- This is the hand lever of a guitar capo. Datum: its pivot; "out" is toward the finger tip, "up" toward the jaw.
- Pivot: 2.4 mm pin through a frame bar 5 x 5 mm that ends 2.2 mm past the pin. The bar must stop the lever at both ends of its swing.
- 9 mm out: an M4 x 0.7 adjusting screw from below, with a coil spring of 5.8 mm outside diameter under its head.
- 31.1 mm out: a 2.4 mm rivet with a 4.5 mm head below clamps a leaf spring, 7.4 mm wide and 0.8 mm thick, 4.2 mm above the pivot. The leaf must not swivel. Its free end comes down to 5.7 mm above the pivot, 4 to 17 mm out.
- A rubber bumper lands 33 to 40 mm out.
- Loads: 210 N from the screw and leaf toward the pivot; up to 40 N from a finger at least 45 mm out.
- 100,000 a year, at low cost; pleasant to touch; 60 °C.

A finger works this piece, so it is contoured all round. Forging it on its side in CW617N brass gives that shape without turning much of a bar into chips. Die-cast zinc would creep under a held load at 60 °C. It is 9 mm wide, reaches 48 mm from the pivot, and is nickel plated.

The fork is sawn 5.15 mm wide with an 18 mm cutter. Its curved root passes 3.4 mm from the pin's axis, so the bar's end turns inside it, while the bar's sides meet it at both ends of the swing.

Recesses are milled in the back. A 7.5 mm channel seats the leaf and keeps it straight. A landing flush with the leaf's top receives the bumper, and a hollow lets the leaf's free end down.

The screw has up to 4.1 mm of thread, one diameter, above a flat 6.2 mm seat for its spring. Under the leaf, a 4.8 mm seat for the rivet's head leaves 1.9 mm of brass to clamp.

The model, in CadQuery:

```python
"""Lever."""

import math
import cadquery as cq

BAR_WIDTH = 5
RIVET_HOLE = 2.5
WIDTH, FORK_GAP = 9, BAR_WIDTH + 0.15
LEVER_OUTLINE = [  # x, z on the parting line; x, z on the flat flank
    ((-21.0, 6.4), (-21.0, 5.5)), ((-12.0, 6.3), (-12.0, 5.4)), ((-6.8, 5.8), (-6.9, 4.9)), ((-2.8, 4.9), (-3.1, 4.0)),
    ((1.0, 3.0), (0.5, 2.3)), ((2.8, 0.2), (2.1, 0.1)), ((2.1, -1.8), (1.5, -1.3)), ((0.0, -2.7), (0.0, -1.9)),
    ((-3.6, -2.2), (-3.4, -1.4)), ((-7.2, -1.3), (-7.0, -0.5)), ((-14.6, 0.6), (-14.4, 1.4)), ((-22.0, 1.7), (-21.9, 2.5)),
    ((-29.0, 2.0), (-29.0, 2.8)), ((-36.0, 1.7), (-35.0, 2.6)), ((-42.2, 0.7), (-39.9, 2.0)), ((-45.8, -0.1), (-42.6, 1.5)),
    ((-47.4, -0.3), (-43.7, 1.4)), ((-48.0, 0.5), (-44.1, 1.8)), ((-47.1, 1.8), (-43.4, 2.5)), ((-44.4, 3.7), (-41.4, 3.4)),
    ((-41.1, 5.3), (-39.0, 4.2)), ((-37.0, 6.2), (-35.8, 4.9)), ((-31.0, 6.4), (-30.6, 5.4)),
]
LEVER_CROWN = [(0, 0), (3.4, 0.2), (WIDTH / 2, 0.25), (WIDTH / 2, 1)]  # draft and edge round: y, share of the way to the flank
LEVER_SLICES = 14
SCREW_X, LEAF_RIVET_X = -9, -31.1
SAW_D, SAW_X, SAW_Z = 18, 5.4, 1.4  # the sawn root of the fork stops the lever both ways
SPRING_SEAT_D, SPRING_SEAT_Z = 6.2, 1.6
RIVET_SEAT_D, RIVET_SEAT_Z = 4.8, 2.3
LEAF_THICK = 0.8
HEEL_Z = 4.2
HEEL_WIDTH = 7.4
HEEL_BACK = 4
CORNER_R, CHANNEL_WIDTH, HEEL_END = 1.6, HEEL_WIDTH + 0.1, LEAF_RIVET_X - HEEL_BACK - 0.2
LANDING = (-44, LEAF_RIVET_X, 6.6, HEEL_Z + LEAF_THICK)  # the bumper lands here, flush with the heel
CHANNEL = (HEEL_END, -12.2, CHANNEL_WIDTH, HEEL_Z)  # seats the heel, and keeps it from swivelling
HOLLOW = (-17, -4, CHANNEL_WIDTH, 5.7)  # lets the leaf's free end down for thick necks
SCREW_D = 4


def lever_half():
    """What one forging die forms, from the parting line to the flank."""
    rims = [rim for rim, _ in LEVER_OUTLINE]
    stations = [0.0]
    for rim, following in zip(rims, rims[1:] + rims[:1]):
        stations.append(stations[-1] + math.dist(rim, following))
    crown = cq.Edge.makeBezier([cq.Vector(y, share, 0) for y, share in LEVER_CROWN])
    slices = []
    for i in range(LEVER_SLICES + 1):
        y, share, _ = crown.positionAt(i / LEVER_SLICES).toTuple()
        points = [
            (rim[0] * (1 - share) + flank[0] * share, rim[1] * (1 - share) + flank[1] * share)
            for rim, flank in LEVER_OUTLINE
        ]
        outline = cq.Workplane("XZ", origin=(0, -y, 0)).spline(
            points, periodic=True, parameters=stations, makeWire=True
        )
        slices.append(outline.val())
    return cq.Workplane(obj=cq.Solid.makeLoft(slices))


lever = lever_half().mirror("XZ", union=True)
lever = lever.cut(
    cq.Workplane("XZ", origin=(SAW_X, 0, SAW_Z)).circle(SAW_D / 2).extrude(FORK_GAP / 2, both=True)
)
for start, end, width, floor in (LANDING, CHANNEL, HOLLOW):
    lever = lever.cut(
        cq.Workplane("XY", origin=((start + end) / 2, 0, floor))
        .rect(end - start, width)
        .extrude(WIDTH)
        .edges("|Z")
        .fillet(CORNER_R)
    )
lever = lever.cut(cq.Workplane("XZ").circle(RIVET_HOLE / 2).extrude(WIDTH, both=True))
for x, hole_d, seat_d, seat_z in (
    (SCREW_X, SCREW_D, SPRING_SEAT_D, SPRING_SEAT_Z),
    (LEAF_RIVET_X, RIVET_HOLE, RIVET_SEAT_D, RIVET_SEAT_Z),
):
    seat = cq.Workplane("XY", origin=(x, 0, seat_z))
    lever = lever.cut(seat.circle(seat_d / 2).extrude(-WIDTH))
    lever = lever.cut(cq.Workplane("XY", origin=(x, 0, seat_z)).circle(hole_d / 2).extrude(WIDTH))

result = lever
```
